This is the bottom plate of a welded channel beam that clamps a transformer's lower yoke in oil; two go into each transformer, 240 a year. Measured from the core's middle, a 14 mm web, 1710 mm long, stands on the plate with its back 145 mm out, and two foot blocks, 70 mm across and 100 mm along, bear under it with their 20 mm bolts 197 mm out and 620 mm to each side, each taking up to 10.3 kN (a quarter of 4200 kg) and shifting up to 3 mm either way across the beam as core and packings vary. When the transformer is lowered into its tank, the plate must pass by at least 25 mm four flat pads that face inward at 45°, centred 850 mm along and 244 mm across.

The plate carries the feet and must slip past the tank's corner pads. It is cut from 10 mm S355 plate, ready to weld to the web.

It is 87 mm wide, from the back of the web to the outer edge of the foot blocks, so each block bears over its full width, or all but 3 mm of it when shifted fully outward. If a block's whole load then acts on its bolt's line, 38 + 3 = 41 mm from the web's face, a strip as long as the block sees 10,300 × 41 / (100 × 10² / 6) = 253 MPa, below the steel's 355 MPa yield.

The bolt holes are slots, 28 × 22 mm, with the long way across the beam. They give the 6 mm of adjustment that the varying core needs.

A square outer corner would pass the pads by only 5 mm. Each is cut back 47 mm across and 75 mm along, with 30 mm radii at both ends of the cut, which opens the gap to about 41 mm.

The model, in OpenSCAD:

```openscad
// Foot flange. Its back edge lies on x = 0, 145 mm out from the core's middle; y runs along the beam from its middle, and the underside is z = 0.

$fn = 96;

BEAM_L = 1710;
FLANGE_T = 10;
WEB_X = 145;  // back of the web
FLANGE_X = 232;  // edge of the flanges
FLANGE_CUT = [47, 75];  // taken off each corner, across and along
FLANGE_CORNER = 30;  // the radius at both ends of that cut
BOLT_X = 197;  // line of the foot bolts, from the core's middle
CLEAR = [[6, 6.6], [10, 11], [12, 13.5], [16, 18], [20, 22], [24, 25]];  // holes for screws
TAKE_UP = 6;  // adjustment in the slots for the foot bolts, as core and packings vary
FEET = [-620, 620];
slots = [for (y = FEET) [BOLT_X, y, 20]];

width = FLANGE_X - WEB_X;
end = BEAM_L / 2;
back = -2 * FLANGE_CORNER;  // the outline runs on behind the web, so that its back corners stay sharp

module outline() {
    intersection() {
        offset(r = FLANGE_CORNER) offset(delta = -FLANGE_CORNER)
            polygon([
                [width, end - FLANGE_CUT[1]],
                [width - FLANGE_CUT[0], end],
                [back, end],
                [back, -end],
                [width - FLANGE_CUT[0], -end],
                [width, -end + FLANGE_CUT[1]]
            ]);
        translate([0, -end - 1]) square([width + 1, BEAM_L + 2]);
    }
}

module slot(length, d) {
    hull()
        for (x = [-length / 2, length / 2])
            translate([x, 0]) circle(d = d);
}

linear_extrude(height = FLANGE_T)
    difference() {
        outline();
        for (s = slots)
            translate([s[0] - WEB_X, s[1]]) slot(TAKE_UP, lookup(s[2], CLEAR));
    }
```
